A pair of trailer wheels sits on a beam that rocks about a 42.4 mm steel shaft. Your part is the housing that this shaft turns in.

The shaft runs in two plastic bushes, one pressed into each end of the housing. Each has a 48.1 mm barrel, 30 long, with a straight knurl that keeps it tight in a 48 mm seat in frost, and a 3 mm flange, 55 across, that sits on the housing's end face. The outer end face is 515 mm from the trailer's centreline; the inner end is yours to place. A mounting plate is welded along the top, its underside 27.5 mm above the shaft's axis.

The wheels push up with 6.2 kN at 730 mm from the centreline. Grease must reach both bushes through one M10 x 1 nipple, whose thread is 5.5 mm long. Mud and frost are normal. Quantity: 300 a year.

Length settles the bush loads. At 240 mm the bushes' middles are 210 mm apart, and the outer one carries 6.2 x 440 / 210 = 13 kN. At half that spacing it would carry about 20 kN.

I saw the housing from S355 tube, 55 mm outside with a 4 mm wall, so it touches the mounting plate and matches the bush flanges. Each end is faced and bored to 48 mm for 32 mm, 2 mm deeper than the barrel, so that the flange seats first.

Between the seats the 47 mm bore leaves 2.3 mm round the shaft as a grease store open to both bushes. The nipple's thread is tapped at mid-length on the underside, away from the mounting plate. The nipple ends 0.8 mm short of the shaft. The outside is powder coated, with seats and thread masked.

The part in FreeCAD (millimetres):

```python
"""Pivot housing, drawn on the shaft's axis: z runs outward from the inner end face, and +Y is down."""

import FreeCAD as App
import Part
from FreeCAD import Vector

TAP_D = 10
SLEEVE_D = 55
SLEEVE_WALL = 4
SEAT_D = 48
SEAT_L = 32
HOUSING_L = 240


def sleeve(length):
    """A tube with a bored seat for a bush at each end."""
    seat, bore, depth = SEAT_D / 2, SLEEVE_D / 2 - SLEEVE_WALL, SEAT_L
    points = [
        (seat, 0), (SLEEVE_D / 2, 0), (SLEEVE_D / 2, length), (seat, length), (seat, length - depth),
        (bore, length - depth - 1), (bore, depth + 1), (seat, depth), (seat, 0),
    ]
    profile = Part.Face(Part.makePolygon([Vector(x, 0, z) for x, z in points]))
    return profile.revolve(Vector(0, 0, 0), Vector(0, 0, 1), 360)


blank = sleeve(HOUSING_L)
nipple_hole = Part.makeCylinder(
    TAP_D / 2,
    4 * SLEEVE_WALL,
    Vector(0, SLEEVE_D / 2 - 2 * SLEEVE_WALL, HOUSING_L / 2),
    Vector(0, 1, 0),
)

result = blank.cut(nipple_hole)
Part.show(result)
```
